A drone's laser scanner sheds about 60 W, much of it through cooling fins along both sides, and this part carries two fans on one side and keeps their air between its fins; 250 a year, in dusty outdoor air. From the scanner's front face that side runs from 6 to 157 mm back; fins every 10 mm across have their tips level out to ±20 mm, 2.1 mm lower at ±30 and 6.4 mm lower at ±40, and those at ±20 are thick enough for M3 threads. The fans are 50 mm square and 10 mm thick, with a 47 mm air opening and holes 40 mm apart, and sit with their centres 55 and 123 mm back, on the middle line.

A cover of one thickness with two straight bends is quickest from sheet at this number: laser-cut, then bent on the brake. I use 5052-H32, which bends without cracking, 1.52 mm thick.

The middle is flat for 28 mm to each side, so it lies on the five level fins and gives both fans a full seat. Beyond that, a wing 15 mm long bends down by 25° on each side. It follows the lower tips at ±30 and ±40 mm with about 1 mm of air at most, so little of the air under it can spill out sideways.

The fans' air also needs a way under the wings. The thick fins at ±20 mm touch the sheet and reach out to 22.75 mm, and the fans' openings end at 23 mm, so with the fins whole, as they are drawn now, only the four middle channels are fed and the four outer ones get next to nothing. I'm therefore asking the designer of the scanner's body, before any are made, for notches in the fins at ±20 and ±30 mm on this side under each fan, cut 8 mm deep from the level of the middle tips, from 40 to 70 and from 108 to 138 mm back. Through them the air reaches the outer channels, and the fins at ±40 mm stay whole to keep it in. That leaves 3.5 mm of metal beside each screw, where the thick fins still carry the sheet.

It runs from 22 to 155 mm back, and the channels stay open at both ends. Each fan has a 46 mm opening, with 22 mm of sheet between the two. Eight 3.2 mm holes line up with the fans' corners and the thick fins, so the fans' own screws hold the shroud as well.

The part in CadQuery (millimetres):

```python
"""Fan shroud. Z points out from the fins, X along the scanner."""

from math import cos, radians, sin
import cadquery as cq

M3_CLEAR = 3.2
SHROUD, SHROUD_FLAT, SHROUD_WING, SHROUD_BEND, SHROUD_Z = 1.52, 28, 15, 25, (-22, -155)
COOLER_Z = (-55, -123)
COOLER = 50
COOLER_HOLES = 40


def polar(r, angle, centre=(0, 0)):
    return centre[0] + r * cos(radians(angle)), centre[1] + r * sin(radians(angle))


COOLER_SCREWS = [(y, z + dz) for z in COOLER_Z for dz in (-COOLER_HOLES / 2, COOLER_HOLES / 2) for y in (-COOLER_HOLES / 2, COOLER_HOLES / 2)]
SHROUD_RADIUS = 2
SHROUD_HOLES = [(COOLER - 4, [(z, 0) for z in COOLER_Z]), (M3_CLEAR, [(z, y) for y, z in COOLER_SCREWS])]

centre = (SHROUD_FLAT, -SHROUD_RADIUS)
inner, outer = [
    [polar(r, 90, centre), polar(r, 90 - SHROUD_BEND / 2, centre), polar(r, 90 - SHROUD_BEND, centre)]
    for r in (SHROUD_RADIUS, SHROUD_RADIUS + SHROUD)
]

shroud = (
    cq.Workplane("YZ", origin=(SHROUD_Z[1], 0, 0))
    .moveTo(0, 0)
    .lineTo(*inner[0])
    .threePointArc(inner[1], inner[2])
    .lineTo(*polar(SHROUD_WING, -SHROUD_BEND, inner[2]))
    .lineTo(*polar(SHROUD_WING, -SHROUD_BEND, outer[2]))
    .lineTo(*outer[2])
    .threePointArc(outer[1], outer[0])
    .lineTo(0, SHROUD)
    .close()
    .extrude(SHROUD_Z[0] - SHROUD_Z[1])
    .mirror("XZ", union=True)
)
for d, points in SHROUD_HOLES:
    shroud = shroud.cut(cq.Workplane("XY").pushPoints(points).circle(d / 2).extrude(SHROUD))

result = shroud
```
